- Joins the foot of a welding robot to a pedestal whose threads don't match it.
- Datum: plate centre, underside.
- Pedestal: flat top, 460 mm square, M12 threads at (±120, ±120) for countersunk screws with 26.9 mm heads.
- Robot foot: 360 mm square, flat, resting on the plate and covering those screws. Its M16 bolts stand at (±150, ±150).
- Each bolt screws into a bush that is pressed in from below: body 26.05 mm, head 40 mm across and 5 mm thick. The bolt pulls the bush up with 70 kN. Nothing may stand below the underside.
- Tipping moment 1900 N m, toward any side or corner, since the robot turns on its foot.
- Dusty welding hall, indoors.
- 400 a year.

The two bolt squares are the whole problem: a foot bolt pulls 42 mm diagonally outside its pedestal screw. Tipping over a corner is the worst: it puts 1900 / (0.3 × √2) = 4.5 kN on one bolt, so that corner sees 190 N m. Across about 210 mm of net width, 12.7 mm plate carries that at 34 MPa.

I make it from S235 plate, laser-cut 410 mm square with 20 mm corners, which stays inside the pedestal's top. The thickness also has to hide the heads. The countersinks for the M12 screws go 6.7 mm deep from above, so the foot lies flat over them. From below, each bush gets a 41 mm recess 5.3 mm deep, which leaves its head 0.3 mm inside the underside. Under that head the bolt's 70 kN spreads over 726 mm², or 96 MPa.

The bush holes are reamed to 26 mm for the press fit. The outer edges are chamfered by 0.5 mm for the hands that carry 16 kg of plate.

CAD program (FreeCAD, mm):

```python
"""Adapter plate."""

import FreeCAD as App
import Part
from FreeCAD import Vector

PLATE_T = 12.7
EDGE = 0.5  # machined edges that a hand meets are broken so much
CLEAR = {3: 3.4, 4: 4.5, 5: 5.5, 6: 6.6, 8: 9, 12: 13.5, 16: 18}


def grid(xs, ys):
    return [(x, y) for x in xs for y in ys]


def both(v):
    return -v, v


PLATE_W, PLATE_R, ANCHOR_GRID = 410, 20, 240
FOOT_BOLT = 150
FOOT_SPOTS = grid(both(FOOT_BOLT), both(FOOT_BOLT))
BUSH_D = 26
BUSH_HEAD = 40
BUSH_SEAT = 5.3
ANCHOR_SPOTS = grid(both(ANCHOR_GRID / 2), both(ANCHOR_GRID / 2))
ANCHOR_CONE = 26.9  # 90 degree countersink: diameter

adapter = Part.makeBox(PLATE_W, PLATE_W, PLATE_T, Vector(-PLATE_W / 2, -PLATE_W / 2, 0))
upright = [e for e in adapter.Edges if abs(e.CenterOfMass.z - PLATE_T / 2) < 0.01]
adapter = adapter.makeFillet(PLATE_R, upright)
rims = [e for e in adapter.Edges if abs(e.CenterOfMass.z - PLATE_T / 2) > PLATE_T / 2 - 0.01]
adapter = adapter.makeChamfer(EDGE, rims)

tools = []
# Bush holes, counterbored from below
for x, y in FOOT_SPOTS:
    bore = Part.makeCylinder(BUSH_D / 2, PLATE_T, Vector(x, y, 0))
    seat = Part.makeCylinder((BUSH_HEAD + 1) / 2, BUSH_SEAT, Vector(x, y, 0))
    tools.append(bore.fuse(seat))

# Anchor holes, countersunk from above
r = CLEAR[12] / 2
sink = ANCHOR_CONE / 2 - r
for x, y in ANCHOR_SPOTS:
    bore = Part.makeCylinder(r, PLATE_T, Vector(x, y, 0))
    cone = Part.makeCone(r, ANCHOR_CONE / 2, sink, Vector(x, y, PLATE_T - sink))
    tools.append(bore.fuse(cone))

result = adapter.cut(tools).removeSplitter()
Part.show(result)
```
